- Carrying handle on top of a plug-in drone battery.
- The battery weighs 6.6 kg. Allow three times its weight for a jerk: 194 N.
- Datum: middle of the lid's flat top; x along the handle, y up.
- Lid: 2.5 mm thick, with 3.8 mm holes at x = ±70 for 3.5 x 13 mm tapping screws from below.
- Between them the lid has a well 108 mm long, 64 mm wide and 14 mm deep for the fingers.
- It is used in thick gloves, wet, many times a day.
- Sun and spray chemicals.
- 20,000 a year.

Gloved fingers need height. The strap's underside stands 19 mm above the lid, and with the 14 mm well that makes 33 mm, over a grip about 110 mm long.

The strap is 4 mm thick and some 17 mm wide. Taken as a simple beam with the load spread along it, it sees 194 N x 110 mm / 8 = 2.7 N m. With its edges rounded, its section modulus is 43 mm³, so the stress is 63 MPa; the legs reduce this. PA6-GF30 bears it, where an unfilled plastic would flex far more.

Screws from below leave no heads in the hand. Each foot carries an 8 mm boss with a 2.7 mm hole, 12 mm deep, so about 10 mm of thread holds 97 N. The feet are 4 mm thick and turn outward, clear of the fingers.

The mould opens along the height of the arch, so its sides taper slightly toward the top, and the screw holes need no slides.

The strap's four long edges are rounded by 1.5 mm, down to the feet. Square edges would press into the fingers, and the mould would part along the lower two, just where the fingers pull. The rounding moves the parting line up onto the strap's sides. It costs little strength: a square-edged strap would have 45 mm³ and see 60 MPa.

CAD program (build123d, mm):

```python
"""Battery handle. An arched strap in the XY plane, feet on y = 0"""

from math import atan2, copysign, radians, tan
from build123d import *

BOTH = (1, -1)
Y = Vector(0, 1, 0)
Z = Vector(0, 0, 1)
CUT, KEEP = Mode.SUBTRACT, Mode.INTERSECT


def corners(points, r=0, inset=0):
    """Start, direction there, end and radius of each rounded corner of a polygon that is moved in by inset."""
    if sum(a[0] * b[1] - a[1] * b[0] for a, b in zip(points, points[1:] + points[:1])) < 0:
        points = points[::-1]
    flat, found = [Vector(p[0], p[1]) for p in points], []
    for k, p in enumerate(flat):
        a, b = (p - flat[k - 1]).normalized(), (flat[(k + 1) % len(flat)] - p).normalized()
        turn, radius = atan2(a.cross(b).Z, a.dot(b)), points[k][2] if len(points[k]) > 2 else r
        radius = max(radius - inset * copysign(1, turn), 0.3) if radius else 0
        p, run = p + Z.cross(a + b) * inset / (1 + a.dot(b)), radius * tan(abs(turn) / 2)
        found.append((p - a * run, a, p + b * run, radius))
    return found


def outline(points, r=0, plane=Plane.XY, inset=0):
    """A polygon with corners of radius r; a third number on a point is that corner's own radius."""
    found, edges = corners(points, r, inset), []
    for (start, way, end, radius), following in zip(found, found[1:] + found[:1]):
        edges += [Edge.make_tangent_arc(start, way, end)] if radius else []
        edges.append(Edge.make_line(end, following[0]))
    return plane * Face(Wire(edges))


def pad(points, z0, z1, r=0, draft=0, plane=Plane.XY, inset=0, mode=Mode.ADD):
    """An outline extruded from z0 to z1, narrowing by the draft on its way."""
    base = outline(points, r, plane.offset(z0), inset)
    if draft:
        loft([base, outline(points, r, plane.offset(z1), inset + abs(z1 - z0) * tan(radians(draft)))], ruled=True, mode=mode)
    else:
        extrude(base, z1 - z0, dir=plane.z_dir, mode=mode)


def turned(profile, plane=Plane.XY, r=0, mode=Mode.ADD):
    """A profile of radius and height, revolved about the plane's z."""
    revolve(outline(profile, r, Plane(plane.origin, plane.x_dir, -plane.y_dir)), Axis(plane.origin, plane.z_dir), mode=mode)


def boss(point, along, d, length, draft=0, mode=Mode.ADD, r=0):
    """r rounds the end at point."""
    turned([(0, 0), (d / 2, 0, r), (d / 2 - length * tan(radians(draft)), length), (0, length)], Plane(Vector(point), z_dir=along), mode=mode)


def bore(point, along, d, length, draft=0, r=0):
    boss(point, along, d, length, draft, CUT, r)


HANDLE_Y = 70
HANDLE_ARCH = [(HANDLE_Y + 9, 0), (HANDLE_Y + 9, 4), (HANDLE_Y - 6, 4), (HANDLE_Y - 12, 23, 8)], [(HANDLE_Y - 15, 19, 4), (HANDLE_Y - 9, 0)]

outer, inner = HANDLE_ARCH
with BuildPart() as handle:
    pad([*outer, *((-p[0], *p[1:]) for p in (inner + outer)[::-1]), *inner], -9, 9)
    pad([(-9, -1), (-8.4, 24), (8.4, 24), (9, -1)], -90, 90, plane=Plane.ZY, mode=KEEP)
    fillet(handle.edges().filter_by(Axis.X).sort_by(SortBy.LENGTH)[-4:], 1.5)  # the strap's long edges; the rounding runs on down the legs
    for x in BOTH:
        boss((x * HANDLE_Y, 3, 0), Y, 8, 9, 1)
        bore((x * HANDLE_Y, 0, 0), Y, 2.7, 12, -0.6)

result = handle.part
```
